Four of these stand round each servo motor and carry the leg's load past it, from the heel plate below to the adapter above. With twelve in a machine, we use 1,440 a year.

Measure upwards from the floor of the heel's seat. That seat is 8 mm in diameter and 3 mm deep, and an M5 screw comes up through it by 10 mm. The motor flange's underside is at 85 mm. The flange is 6 mm thick with a 5.5 mm hole, and above it the adapter has an M5 thread 9.5 mm deep. The motor's corner leaves a free radius of 5.75 mm about the pillar's axis.

Side load on the leg puts up to 500 N of pull or 600 N of push on one pillar, plus 33 N sideways. The pillar goes in before the heel does, and must be tightened with an ordinary spanner. It stays visible, in indoor air.

The pillar is both spacer and fastener: tightening it clamps the motor flange to the adapter. I saw it in one piece from 8 mm S355 bar, with an M5 stud turned on its head, and nickel plate it against rust.

The body is 85 mm long, from seat floor to flange. The 14 mm stud passes the 6 mm flange and takes 8 mm of the adapter's thread. The lower end has an M5 thread 11.5 mm deep for the heel screw.

The bottom 3 mm is 7.96 mm in diameter, to enter the seat, and has two flats 7 mm apart. The spanner goes there before the heel covers them, so the visible length stays round.

At 3 N m the stud clamps with about 3/(0.2 × 0.005) = 3 kN, six times the 500 N pull, so the joint stays closed. The side load bends the body by 33 N × 42 mm = 1.4 N m, about 33 MPa where the thread hollows it. The 4 mm radius clears the motor by 1.75 mm.

CAD program (CadQuery, mm):

```python
"""Pillar."""

import cadquery as cq

LEAD_IN = 0.5  # chamfer on the stud's end
PILOT_PLAY = 0.04  # comes off each spigot
PITCH = {2.5: 0.45, 3: 0.5, 4: 0.7, 5: 0.8, 6: 1.0, 8: 1.25}
FOOT_T = 8
HEEL_Z = 44
PILLAR_D, PILLAR_EDGE = 8, 0.3
PILLAR_SEAT, PILLAR_FLATS, PILLAR_THREAD = 3, 7, 11.5  # its foot stands in the heel
STUD_L = 14
COVER_Z = 66
COVER_H = 22
SHIELD_T = 3
HOUSING_L = 43
SHIELD_Z = COVER_Z + COVER_H
HOUSING_Z = SHIELD_Z + SHIELD_T
FLANGE_Z = HOUSING_Z + HOUSING_L
PILLAR_Z = HEEL_Z + FOOT_T - PILLAR_SEAT
PILLAR_L = FLANGE_Z - PILLAR_Z


def drill_depth(d, thread):
    return thread + 2.5 * PITCH[d]


def tapped_hole(d, thread):
    """A blind thread with its core hole, above z = 0."""
    core = cq.Workplane("XY").circle((d - PITCH[d]) / 2).extrude(drill_depth(d, thread))
    return cq.Workplane("XY").circle(d / 2).extrude(thread).union(core)


foot = PILLAR_D - PILOT_PLAY
flats = cq.Workplane("XY").box(PILLAR_D, PILLAR_FLATS, PILLAR_SEAT, centered=(True, True, False))
shank = cq.Workplane("XY", origin=(0, 0, PILLAR_SEAT)).circle(PILLAR_D / 2).extrude(PILLAR_L - PILLAR_SEAT)
stud = (
    cq.Workplane("XY", origin=(0, 0, PILLAR_L))
    .circle(5 / 2)
    .extrude(STUD_L)
    .faces(">Z")
    .chamfer(LEAD_IN)
)

pillar = (
    cq.Workplane("XY")
    .circle(foot / 2)
    .extrude(PILLAR_SEAT)
    .faces("<Z")
    .chamfer(PILLAR_EDGE)
    .intersect(flats)  # spanner flats
    .union(shank)
    .union(stud)
    .cut(tapped_hole(5, PILLAR_THREAD))
)

result = pillar
```
